Two cross members tie the side frames of a field rover together, one ahead of the middle and one behind; we need four a year. Please make one piece serve both places.

Measure from the left end. The side frames' inner faces are 780 mm apart. Their rails are 90 mm high, with 9 mm holes 22.5 mm above and below mid-height. Lengthwise rails, 45 wide and 90 high, butt against one face at 262.5 and 517.5; each has two M8 threads in its end, 45 apart in height. Posts, 30 square with an M8 thread in the foot, stand above at 54 and 726. A 3 mm deck lies on top, its underside level with the tops of the side rails, and needs screws at several places.

Worst load: a full tank of 73 kg at 3 g, 1,075 N through each lengthwise rail. In the front place these rails overhang with two 15 kg batteries, and each twists the member with 55 N m at 3 g. Nothing may hang more than 130 mm below the deck. Expect mud and herbicide.

The beam spans 780 mm and has to accept screws from five directions. Slot profile in 6063-T6, 45 x 90 mm, does this with sawing, drilling and tapping. It stands on edge, matching the height of the rails.

With 1,075 N at 262.5 mm from each end, the bending moment is 282 N m. Even if only the top and bottom lips carried it, 282 N m / 87 mm / 110 mm² gives about 29 MPa. The batteries' twist puts 55 N m on each end, or 1.2 kN across each of its two screws, 45 mm apart.

Both cores are tapped M8 at each end, 30 mm deep, for the side frames' screws. Pairs of 9 mm holes at 262.5 and 517.5 pass through the thickness for the lengthwise rails. Single holes at 54 and 726 run up through the height for the posts. All have 14 mm counterbores, 15.5 deep, so the heads sink in and bear on the solid core instead of the slot's lips. The top slot takes the deck's nuts. The hole pattern is symmetrical, so the beam can be turned round for the other place.

CAD program (CadQuery, mm):

```python
"""Deck beam, along z from its left end at z = 0; x is up, and the lengthwise rails butt against the +y face."""

import cadquery as cq

SIDES = (1, -1)
TAP_DRILL = {3: 2.5, 4: 3.3, 5: 4.2, 6: 5, 8: 6.8, 10: 8.5}
CLEAR = {3: 3.4, 4: 4.5, 5: 5.5, 6: 6.6, 8: 9, 10: 10.5, 12: 12.5}
P = 45
SLOT_MOUTH, CORE_TAP = 8.2, 30
CROSS_HOLE, TIE_BORE = CLEAR[8], 14  # a tie screw's head goes down to the floor of the slot, and bears on the core
DOUBLE = (P, 2, 3, 10, 11.5, 5.5, 7, 3)
TIE_DEPTH = P / 2 - DOUBLE[6]
VOID = (11.7, 20.8)  # the corner voids of the 45 profiles, from and to
TRACK = 825
SIDE_X = TRACK / 2
INNER_X = SIDE_X - P / 2
SPINE_X = 127.5  # battery rails, tank rails, rear posts and braces
POST_X = 336
BEAM = 2 * INNER_X
POST_TIES = [INNER_X + s * POST_X for s in SIDES]

cell, cells, lip, cavity, shoulder, floor_half, floor, radius = DOUBLE
half, mouth = cell / 2, SLOT_MOUTH / 2
cores = [((k - (cells - 1) / 2) * cell, 0) for k in range(cells)]
end = cores[-1][0]

side = [(mouth, half), (mouth, half - lip), (cavity, half - lip), (cavity, shoulder), (floor_half, floor)]
slot = cq.Workplane("XY").polyline(side + [(-u, v) for u, v in reversed(side)]).close().extrude(BEAM)

near, far = VOID
void = [(near, near), (far, near), (far, far - 1.5), (far - 1.5, far), (near, far)]
corner_voids = (
    cq.Workplane("XY")
    .polyline([(end + u, v) for u, v in void])
    .close()
    .extrude(BEAM)
    .mirror("XZ", union=True)
    .mirror("YZ", union=True)
)

wall = [(end - near, -far), (end - near, -cavity), (end - floor, -floor_half), (end - floor, floor_half), (end - near, cavity), (end - near, far)]
middle_void = cq.Workplane("XY").polyline(wall + [(-u, -v) for u, v in wall]).close().extrude(BEAM)

part = (
    cq.Workplane("XY")
    .rect(cells * cell, cell)
    .extrude(BEAM)
    .edges("|Z")
    .fillet(radius)
    .cut(corner_voids)
    .cut(middle_void)
    .cut(cq.Workplane("XY").pushPoints(cores).circle(TAP_DRILL[8] / 2).extrude(BEAM))
)
for turn in (0, 180):
    for x, _ in cores:
        part = part.cut(slot.translate((x, 0, 0)).rotate((0, 0, 0), (0, 0, 1), turn))
    part = part.cut(slot.rotate((0, 0, 0), (0, 0, 1), -90).translate((end, 0, 0)).rotate((0, 0, 0), (0, 0, 1), turn))

part = (
    part.copyWorkplane(cq.Workplane("XZ", origin=(0, -P / 2, 0)))
    .pushPoints([(x, INNER_X + s * SPINE_X) for x, _ in cores for s in SIDES])
    .cboreHole(CROSS_HOLE, TIE_BORE, TIE_DEPTH)
)
part = (
    part.copyWorkplane(cq.Workplane("ZY", origin=(-cells * P / 2, 0, 0)))
    .pushPoints([(z, 0) for z in POST_TIES])
    .cboreHole(CROSS_HOLE, TIE_BORE, TIE_DEPTH)
)

taps = cq.Workplane("XY").pushPoints(cores).circle(8 / 2).extrude(CORE_TAP)
result = part.cut(taps).cut(taps.translate((0, 0, BEAM - CORE_TAP)))
```
